In the switch cabinet of a winding machine, a plate with drives and controls hangs in front of a sheet steel partition. Four of these parts carry it.

- The partition is 1.5 mm thick, upright, and part of a welded, powder-coated base. It keeps dust out of the cabinet, so it must not be pierced for this part.
- The plate is 4 mm thick and its back stands 18.5 mm off the partition. It has 9 mm holes at the corners of a rectangle 770 x 490 mm.
- M8 x 16 screws enter from the plate's front, so 12 mm of each reaches past its back.
- Allow 30 kg for plate, devices and wiring: 30 x 9.81 / 4 = 74 N downward on each part.
- The plate is taken off for service, from the front only.
- 160 pieces a year.

Nobody can hold a nut behind the plate, and the partition may not be drilled. A threaded boss welded to the sheet answers both. I saw it 18.5 mm long from 20 mm round S235 bar, the distance between sheet and plate.

The M8 hole runs the whole length. The screw uses 12 mm of it, 1.5 diameters, and the other 6.5 mm leaves room for the tap's lead and for chips. The unbroken partition closes the far end.

A diameter of 20 mm leaves 6 mm of wall round the thread and spreads the weld over 63 mm of circumference on thin sheet. The weight bends the boss little: 74 N at 20.5 mm, the plate's mid-thickness, is 1.5 N m, or about 2 MPa at its root.

The thread is cut after welding, so that heat cannot distort it, and masked from the powder.

CAD program (CadQuery, mm):

```python
"""Plate boss."""

import cadquery as cq

MOUNT_BOSS = 18.5

outside = 20
bore = 8
length = MOUNT_BOSS

result = cq.Workplane("XY").circle(outside / 2).circle(bore / 2).extrude(length)
```
